Two laminate decks of a small aircraft clamp its 8 mm thick arms. Away from the arms, bolts would pull the decks together, so something must hold them apart.

- Gap to keep: 8 mm, equal to the arms.
- An M3 bolt passes through both decks and the gap, into a 6 mm round post on the upper deck.
- Clamping force: about 1 kN.
- The laminate faces must not be cut or dented.
- Four in each aircraft, 800 a year.

This is a plain compression piece, so I part it from 6 mm bright aluminium 6061-T6 bar and face it to 8 mm. The diameter matches the post above, and the clamping force passes straight through the upper deck.

A 3.2 mm hole clears the bolt. No thread is wanted here, since a second thread in line with the post's could hold the decks apart. The outer edges have 0.3 mm chamfers so that they don't cut the laminate. The end faces then measure 5.4 mm over a 3.2 mm hole, or 14.9 mm², and 1 kN presses on them with 67 MPa. Anodising protects the surface.

The model, in build123d:

```python
"""Spacer."""

from functools import cache
from build123d import *

M3_CLEAR = 3.2
ARM_T = 8
POST_D = 6
UP = (Align.CENTER, Align.CENTER, Align.MIN)


def pillar(length, thread):
    """A round pillar, tapped M3 that deep at both ends; with no thread it is drilled through."""
    with BuildPart() as post:
        Cylinder(POST_D / 2, length, align=UP)
        chamfer(post.edges().filter_by(GeomType.CIRCLE), 0.3)
        if thread:
            for plane in (Plane.XY.offset(length), -Plane.XY):
                with Locations(plane):
                    Hole(1.5, thread)
                    Hole(1.25, thread + 2)
        else:
            Hole(M3_CLEAR / 2)
    return post.part


@cache
def make_spacer():
    return pillar(ARM_T, 0)


result = make_spacer()
```
